Datum: robot's centre at floor level; x backward, left is -y, z up; mm.
- Closes the left wheel well of a robot vacuum and holds what its sprung arm works against.
- Chassis: seat at z 23; three 2.9 screws from below at (-62, -100.6), (-25, -146.6), (49.6, -126). Well: x -61 to 45, y -105.4 to -142, but only to -135.3 ahead of x -52.4.
- Arm: pivots on 3 mm pins at x -56, z 23, half sunk in the chassis; drops 24°. Its case tops out at z 50.5 when up. Its motor, 24.4 across, sticks out through the well's inner wall: centre x -39, z 38 when up, x -34.4, z 29.8 when down.
- Wheel, up: 65 x 16, centre (10, -116, 32.5).
- Spring: from the arm's lug at (-56, -130.9, 62.5) to x 32, pulling 13 N.
- Switch, 12.8 x 6.5 x 5.8, two 2 mm holes 6.5 apart: tripped by the arm's finger, rear edge x -41.8, z 57 when down.
- Worst load in use: 31 N up at the wheel.
- Deck above: z 68.6; a rib under it, down to z 60.8, keeps the switch on its seat. 100,000 yearly.

One ABS moulding does the work of a cover and four brackets. It is open at the foot, so the core draws straight down.

The walls and roof are 3 mm, with the roof's top at z 55. Only over the wheel does it rise, as an arch with 1.5 mm of room round the tyre and a 2 mm wall. The arch tops out at z 68.5, just under the deck.

A block inside stops the arm at z 50.5. It stands 62 mm behind the pivot and the wheel 66 mm, so 31 N at the wheel makes at most 33 N on the block. A slot lets the spring's lug through the roof, and its rear end stops the drop at 24 degrees.

The spring's post is about 3.6 mm thick near its hook. Left free above its thicker base, it would carry about 10 MPa all its life and creep. A rib just under the hook cuts that to about 2 MPa. Two pegs locate the switch, and half holes at the foot close over the pivot pins.

CAD program (build123d, mm):

```python
"""Left wheel housing."""

import math
from functools import cache
from build123d import *

LEFT, RIGHT = -1, 1
SIDES = (LEFT, RIGHT)
CUT = Mode.SUBTRACT
DRAFT = 0.7
TAPER = math.tan(math.radians(DRAFT))
WALL = 2.5
BIG_PILOT = 2.35
BIG_BOSS = 6.2
TOP = 73.6
DECK = TOP - WALL
DECK_UNDER = DECK - WALL
SEAT = 23
SWITCH_T = 5.8
SWITCH_PITCH = 6.5
SWITCH_PEG = 1.9
LEVER_AT = (-5.4, 5.4)
LEVER = (18, 0.3, 3)
LEVER_TIP, LEVER_FLAT = LEVER_AT[0] + LEVER[0], LEVER_AT[1] + LEVER[1] / 2
CASE_SPLIT = 6.4
WHEEL_R = 32.5
AXLE_X, PIVOT_X, CASE_Y, DROP = 10, -56, 126, 24
AXLE = (AXLE_X - PIVOT_X, WHEEL_R - SEAT)
AXLE_LOBE_R = 18
LEAD_IN = 0.4
PIVOT_SEAT = 3.1
LUG_BACK = 3
LUG_T = 3
SPRING_Z = 62.5
SPRING_POST_X = 32
SPRING_Y = CASE_Y + CASE_SPLIT - LUG_T / 2
WELL_X, WELL_Y, WELL_STEP, WELL_ROOF, WELL_WALL = (-61, 45), (105.4, 142), (-52.4, 135.3), 52, 3
WELL_SCREWS = [(-62, 100.6), (-25, 146.6), (49.6, 126)]
MOTOR_GAP = (-52.4, -20.5)
CASE_TOP = SEAT + AXLE[1] + AXLE_LOBE_R
FINGER_AT, FINGER_D, FINGER_L = (-2.2, 36.2), 3, 6  # on the spring's lug; it presses the lift switch when the wheel hangs
FINGER_END = PIVOT_X + FINGER_AT[0] * math.cos(math.radians(DROP)) + FINGER_AT[1] * math.sin(math.radians(DROP)) + FINGER_D / 2
LIFT_SWITCH = (FINGER_END + LEVER_FLAT + 0.1, SPRING_Y - 4.4 - LEVER_TIP)


def polar(r, angle, origin=(0, 0)):
    return origin[0] + r * math.cos(math.radians(angle)), origin[1] + r * math.sin(math.radians(angle))


def both(*points):
    return [(x, s * y) for x, y in points for s in SIDES]


def drafted(sketch, root, tip, mode=Mode.ADD, draft=DRAFT, on=Plane.XY):
    """Extrudes a sketch from the level root to the level tip, narrowing toward the tip."""
    base, solids = on.offset(root), []
    way = base.z_dir * (tip - root)
    for face in sketch.faces():
        solid = Solid.extrude(face.moved(base.location), way)
        sides = [f for f in solid.faces() if abs(f.normal_at().dot(base.z_dir)) < 0.5]
        solids.append(solid.draft(sides, Plane(base.origin, z_dir=way), draft) if draft else solid)
    add(solids, mode=mode)


def boss(points, d, root, tip, mode=Mode.ADD, draft=DRAFT, on=Plane.XY):
    with BuildSketch() as plan:
        with Locations(*points):
            Circle(d / 2)
    drafted(plan.sketch, root, tip, mode, draft, on)


def hole(points, d, mouth, end, on=Plane.XY):
    """A short or fitting hole, without draft."""
    boss(points, d, mouth, end, CUT, 0, on)


def pad(places, size, root, tip, mode=Mode.ADD, r=0, draft=DRAFT, on=Plane.XY):
    with BuildSketch() as plan:
        with Locations(*places):
            RectangleRounded(*size, r) if r else Rectangle(*size)
    drafted(plan.sketch, root, tip, mode, draft, on)


def block(x, y, root, tip, mode=Mode.ADD, pair=False, r=0, draft=DRAFT):
    middle = (sum(x) / 2, sum(y) / 2)
    pad(both(middle) if pair else [middle], (abs(x[1] - x[0]), abs(y[1] - y[0])), root, tip, mode, r, draft)


def prism(outline, root, tip, mode=Mode.ADD, draft=0, on=Plane.XY):
    with BuildSketch() as plan:
        Polygon(*outline, align=None)
    drafted(plan.sketch, root, tip, mode, draft, on)


def switch_pegs(at, slant=0):
    return [polar(s * SWITCH_PITCH / 2, 90 - slant, at) for s in SIDES]


def pegs(points, d, root, tip, on=Plane.XY):
    """Locating pegs with a lead-in."""
    boss(points, d, root, tip - LEAD_IN, draft=0, on=on)
    boss(points, d, tip - LEAD_IN, tip, draft=35, on=on)


def well_outline(more=0):
    """The plan of the right wheel well, widened by more."""
    (front, rear), (inner, outer), (step_x, step_y) = WELL_X, WELL_Y, WELL_STEP
    corner = [(step_x + 0.5, outer + more), (step_x - more, outer + more / 2 - 0.5)]
    return [(front - more, inner - more), (rear + more, inner - more), (rear + more, outer + more), *corner, (step_x - more, step_y + more), (front - more, step_y + more)]


@cache
def make_right_wheel_housing():
    roof = WELL_ROOF + WELL_WALL
    drop = math.radians(DROP)
    lug_stop = PIVOT_X + LUG_BACK / math.cos(drop) + (roof - SEAT) * math.tan(drop)
    post = [(SPRING_POST_X, SPRING_Y)]
    arch_y = (WELL_Y[0] + (WELL_ROOF - SEAT) * TAPER, CASE_Y - 0.2)
    with BuildPart() as arch:
        boss([(AXLE_X, WHEEL_R)], 2 * WHEEL_R + 7, -100, -130, draft=0, on=Plane.XZ)
        block((-30, 50), (arch_y[0] - WELL_WALL + 0.1, arch_y[1] + 1.7), WELL_ROOF + 1, TOP, Mode.INTERSECT)
    with BuildPart() as room:
        boss([(AXLE_X, WHEEL_R)], 2 * WHEEL_R + 3, -100, -130, draft=0, on=Plane.XZ)
        block((-30, 50), (arch_y[0] + 0.1, arch_y[1]), WELL_ROOF - 1, TOP, Mode.INTERSECT)
    with BuildPart() as housing:
        prism(well_outline(WELL_WALL), SEAT, roof, draft=DRAFT)
        add(arch.part)
        boss(WELL_SCREWS, BIG_BOSS, SEAT, SEAT + 11)
        pegs(switch_pegs(LIFT_SWITCH), SWITCH_PEG, roof, roof + SWITCH_T)
        boss(post, 3.8, WELL_ROOF + 1, DECK_UNDER - 0.6)
        boss(post, 6, WELL_ROOF + 1, SPRING_Z - 3.5)
        pad([(SPRING_POST_X + 4.5, SPRING_Y)], (9, 2.2), WELL_ROOF + 1, SPRING_Z - 0.8)  # props the post just under the spring's hook
        pad([(PIVOT_X + 11, WELL_STEP[1] + 0.3)], (30, 1.5), WELL_ROOF + 1, SPRING_Z + 1)  # keeps leads off the lug and the spring
        pad([(PIVOT_X, y) for y in (WELL_Y[0] - 3.4, WELL_STEP[1] + 3.4)], (6, 2.2), SEAT, SEAT + 4)  # shut in the pivot's pins
        prism(well_outline(), SEAT, WELL_ROOF, CUT, DRAFT)
        add(room.part, mode=CUT)
        pad([(AXLE_X - 4, SPRING_Y + 1)], (3, 6), WELL_ROOF + 1, CASE_TOP, draft=0)  # the arm's upper stop
        block((PIVOT_X - 4.4, PIVOT_X), (SPRING_Y - FINGER_L - 2, SPRING_Y), WELL_ROOF, roof, CUT, draft=0)  # lets the finger through
        block((PIVOT_X - 4.4, lug_stop), (SPRING_Y - 2, SPRING_Y + 2), WELL_ROOF, roof, CUT, draft=0)
        block(MOTOR_GAP, (100, 108), SEAT, WELL_ROOF - 0.5, CUT)
        hole([(PIVOT_X, SEAT)], PIVOT_SEAT, 2.8 - WELL_Y[0], -WELL_STEP[1] - 2.9, Plane.XZ)
        boss(WELL_SCREWS, BIG_PILOT, SEAT, SEAT + 9, CUT)
    return housing.part


piece = make_right_wheel_housing()

with BuildPart() as other:
    add(mirror(piece, Plane.XZ, mode=Mode.PRIVATE))

result = other.part
```
